A servo motor hangs from its machine by this piece, which also holds the front bearing and the shaft seal. Datum: mounting face z = 0, shaft end toward +z.

- Machine seat: based on FF165, pilot 130 j6 by 3.5, four 11 mm holes on a 165 circle, on the diagonals; seat 140 square.
- Housing: meets it at z = -18, with a 123 bore 10 deep and a 2 mm O-ring. Eight M6 threads on a 142 circle, 15° either side of each diagonal; the cap screws go in from the front and must stay below the mounting face.
- Bearing 72 by 17, from z = -19 to -36, sliding in its seat. A wave spring 71 by 61, 3 high, presses on its front with 530 N.
- Shaft seal 52 by 7, from z = -5 to -12.
- A retaining ring on the shaft, 44 across its eyes, turns at z = -18.
- 2,160 N radially at the bearing; 84 N m; coolant splash; 4,000 a year.

The load runs from bearing to bolts, so I want a stiff plate with a hub behind it, and no thick lumps that would cast porous. A gravity die in A356 gives that at 4,000 a year. The plate is 18 thick. A dished recess 8 deep in front and a ring pocket behind leave a 7 mm web, and six 5 mm ribs tie the hub to the spigot. The hub keeps 6 mm round the bearing.

The seal's seat is bored from the front and the bearing's from behind: a ledge of 47 bore stops the seal, a relief of 60 follows behind it, and the shoulder at z = -16 backs the spring. Every machined face has 1.2 mm of stock.

Counterbores 6.6 deep sink the M6 heads 0.6 below the face; their notches cut into the pilot's edge. The spigot carries the O-ring groove. Four blind M8 and three blind M4 holes complete the front.

The part in CadQuery (millimetres):

```python
"""Front flange."""

import math
import cadquery as cq

FRAME = 140
REGISTER_D = 123  # centres the flange in the housing tube
REGISTER_PLAY = 0.04
SPIGOT_L, SPIGOT_BORE = 9, 112
CASE_GROOVE_D = 119.9
CASE_GROOVE_W = 2.65
CASE_GROOVE_AT = 3.5
BOLT_PCD = 142
FLANGE_BOLT_ANGLES = [45 + 90 * k + side for k in range(4) for side in (-15, 15)]
CLEARANCE = {2.5: 2.9, 3: 3.4, 4: 4.5, 5: 5.5, 6: 6.6}
TAP_DRILL = {2.5: 2.05, 3: 2.5, 4: 3.3, 5: 4.2, 6: 5.0, 8: 6.8, 10: 8.5}
DRILL_POINT = 140
LEAD_IN = 0.5
STOCK = 1.2
FLANGE_T, FLANGE_CORNER, FLANGE_DRAFT = 18, 11, 1.5
PILOT_D, PILOT_H = 130, 3.5
MOUNT_PCD, MOUNT_HOLE = 165, 11
COUNTERBORE_D, COUNTERBORE_DEPTH, BOLT_NOTCH_D = 12, 6.6, 16
JACK_NOTCH_D, JACK_THREAD, JACK_DEPTH = 12, 9, 13
FLOOR_PCD, FLOOR_THREAD, FLOOR_DEPTH = 76, 3.5, 5.5
FLOOR_ANGLES = [90, 210, 330]
RECESS_D, RECESS_FLOOR_D, RECESS_DEPTH, RECESS_FILLET = 103, 98, 8, 3
SEAL_BOSS_D, SEAL_AT = 58, 5
SEAL_D = 52
SEAL_W = 7
SEAL_STOP_D = 47
SEAL_STOP_T = 2
FRONT_BEARING = (35, 72, 17)  # 6207; its outer ring floats against the wave spring
FRONT_BEARING_AT, FRONT_SHOULDER_AT, FRONT_RELIEF_D = 19, 16, 60
FRONT_BEARING_END = FRONT_BEARING_AT + FRONT_BEARING[2]
HUB_END = FRONT_BEARING_END + 1
HUB_D, FLANGE_POCKET_AT, FLANGE_RIB_T = 84, 15, 5


def polar(radius, angle):
    return radius * math.cos(math.radians(angle)), radius * math.sin(math.radians(angle))


def circle_points(pcd, angles):
    return [polar(pcd / 2, angle) for angle in angles]


def lean(height, degrees):
    return height * math.tan(math.radians(degrees))


def half_section(*corners):
    """A closed outline through (radius, z) or (radius, z, corner radius)."""
    points = [corner[:2] for corner in corners]
    section = cq.Sketch().polygon(points + points[:1])
    for corner in corners:
        if len(corner) == 3:
            section.reset().vertices(cq.selectors.NearestToPointSelector((*corner[:2], 0))).fillet(corner[2])
    return cq.Workplane("XZ").placeSketch(section.reset())


def tapped_hole(size, thread, depth):
    """The room of a blind tapped hole that goes down from z = 0."""
    core = TAP_DRILL[size] / 2
    return half_section((0, 0), (size / 2, 0), (size / 2, -thread), (core, -thread), (core, -depth),
                        (0, -depth - lean(core, 90 - DRILL_POINT / 2))).revolve().val()


def spigot_outline(face, way):
    """The outside of a register that enters the tube, from the joint face to its tip, with the O-ring groove."""
    r, groove = (REGISTER_D - REGISTER_PLAY) / 2, CASE_GROOVE_D / 2
    steps = [(r, 0), (r, CASE_GROOVE_AT), (groove, CASE_GROOVE_AT), (groove, CASE_GROOVE_AT + CASE_GROOVE_W),
             (r, CASE_GROOVE_AT + CASE_GROOVE_W), (r, SPIGOT_L - LEAD_IN), (r - LEAD_IN, SPIGOT_L)]
    return [(radius, face + way * along) for radius, along in steps]


def rounded_square(side, corner, z):
    sketch = cq.Sketch().rect(side, side).vertices().fillet(corner).reset()
    return sketch.moved(cq.Location(cq.Vector(0, 0, z)))


def flange_casting():
    """The front flange as it leaves the die; z = 0 is the finished mounting face."""
    top, back = PILOT_H + STOCK, -FLANGE_T - STOCK
    less = lean(STOCK - back, FLANGE_DRAFT)
    casting = (
        cq.Workplane("XY")
        .placeSketch(rounded_square(FRAME, FLANGE_CORNER, STOCK),
                     rounded_square(FRAME - 2 * less, FLANGE_CORNER - less, back))
        .loft()
    )
    # Pilot in front, spigot behind
    spigot, tip = REGISTER_D / 2 + STOCK, back - SPIGOT_L
    casting = casting.union(
        half_section((0, top), (PILOT_D / 2 + STOCK, top), (PILOT_D / 2 + STOCK + 0.2, 0), (spigot + 0.5, back + 1),
                     (spigot, tip), (0, tip)).revolve())
    # Pocket between hub and spigot
    casting = casting.cut(
        half_section((HUB_D / 2, tip), (HUB_D / 2 + 0.5, -FLANGE_POCKET_AT, 2),
                     (SPIGOT_BORE / 2 - 0.5, -FLANGE_POCKET_AT, 2), (SPIGOT_BORE / 2, tip)).revolve())
    # Bearing hub and six ribs
    hub_end = -HUB_END - STOCK
    casting = casting.union(
        half_section((0, tip), (HUB_D / 2, tip), (HUB_D / 2 - 0.3, hub_end), (0, hub_end)).revolve())
    ribs = (
        cq.Workplane("XY", origin=(0, 0, 1 - FLANGE_POCKET_AT))
        .polarArray((HUB_D + SPIGOT_BORE) / 4, 0, 360, 6)
        .rect((SPIGOT_BORE - HUB_D) / 2 + 4, FLANGE_RIB_T)
        .extrude(-10, taper=3)
    )
    casting = casting.union(ribs)
    # Dished recess with the seal's boss, and the cored bore
    seal, relief, seat = SEAL_STOP_D / 2 - STOCK, FRONT_RELIEF_D / 2 - STOCK, FRONT_BEARING[1] / 2 - STOCK
    waist = -SEAL_AT - SEAL_W - SEAL_STOP_T
    return casting.cut(
        half_section((0, top), (RECESS_D / 2, top), (RECESS_FLOOR_D / 2, -RECESS_DEPTH, RECESS_FILLET),
                     (SEAL_BOSS_D / 2 + 1, -RECESS_DEPTH, 1.5), (SEAL_BOSS_D / 2, STOCK - SEAL_AT),
                     (SEAL_D / 2 - STOCK, STOCK - SEAL_AT), (SEAL_D / 2 - STOCK - 0.3, STOCK - SEAL_AT - SEAL_W),
                     (seal, STOCK - SEAL_AT - SEAL_W), (seal - 0.2, waist - STOCK), (relief - 0.1, waist - STOCK, 1.5),
                     (relief, -FRONT_SHOULDER_AT - STOCK), (seat - 0.6, -FRONT_SHOULDER_AT - STOCK, 1.5),
                     (seat, hub_end), (0, hub_end)).revolve())


seat, seal, far = FRONT_BEARING[1] / 2, SEAL_D / 2, FRAME
seal_back = -SEAL_AT - SEAL_W
flange = flange_casting()
# Mounting face and pilot
flange = flange.cut(
    half_section((RECESS_D / 2 - 2, PILOT_H), (PILOT_D / 2 - LEAD_IN, PILOT_H), (PILOT_D / 2, PILOT_H - LEAD_IN),
                 (PILOT_D / 2, 0), (far, 0), (far, 10), (RECESS_D / 2 - 2, 10)).revolve())
# Seal seat and bearing seat, H7
flange = flange.cut(
    half_section((0, 0), (SEAL_BOSS_D / 2 + 2, 0), (SEAL_BOSS_D / 2 + 2, -SEAL_AT), (seal + LEAD_IN, -SEAL_AT),
                 (seal, -SEAL_AT - 1), (seal, seal_back), (SEAL_STOP_D / 2, seal_back),
                 (SEAL_STOP_D / 2, seal_back - SEAL_STOP_T), (FRONT_RELIEF_D / 2, seal_back - SEAL_STOP_T),
                 (FRONT_RELIEF_D / 2, -FRONT_SHOULDER_AT), (seat, -FRONT_SHOULDER_AT), (seat, 1 - HUB_END),
                 (seat + LEAD_IN, -HUB_END), (SPIGOT_BORE / 2, -HUB_END), (SPIGOT_BORE / 2, -HUB_END - 5),
                 (0, -HUB_END - 5)).revolve())
# Joint face and register
tip = -FLANGE_T - SPIGOT_L
flange = flange.cut(
    half_section((far, -FLANGE_T), *spigot_outline(-FLANGE_T, -1), (SPIGOT_BORE / 2 - 2, tip),
                 (SPIGOT_BORE / 2 - 2, tip - 5), (far, tip - 5)).revolve())

bolt_points = circle_points(BOLT_PCD, FLANGE_BOLT_ANGLES)
bolt_notches = cq.Workplane("XY").pushPoints(bolt_points).circle(BOLT_NOTCH_D / 2).extrude(PILOT_H)
jack_notches = cq.Workplane("XY").polarArray(PILOT_D / 2, 45, 360, 4).circle(JACK_NOTCH_D / 2).extrude(PILOT_H)
flange = flange.cut(bolt_notches).cut(jack_notches)

flange = flange.polarArray(MOUNT_PCD / 2, 45, 360, 4).hole(MOUNT_HOLE)
flange = flange.pushPoints(bolt_points).cboreHole(CLEARANCE[6], COUNTERBORE_D, COUNTERBORE_DEPTH)

jack_hole = tapped_hole(8, JACK_THREAD, JACK_DEPTH)
flange = flange.polarArray(PILOT_D / 2, 45, 360, 4).cutEach(lambda loc: jack_hole.moved(loc), True)
floor_hole = tapped_hole(4, FLOOR_THREAD, FLOOR_DEPTH)
flange = (
    flange.pushPoints([(x, y, -RECESS_DEPTH) for x, y in circle_points(FLOOR_PCD, FLOOR_ANGLES)])
    .cutEach(lambda loc: floor_hole.moved(loc), True)
)

result = flange
```
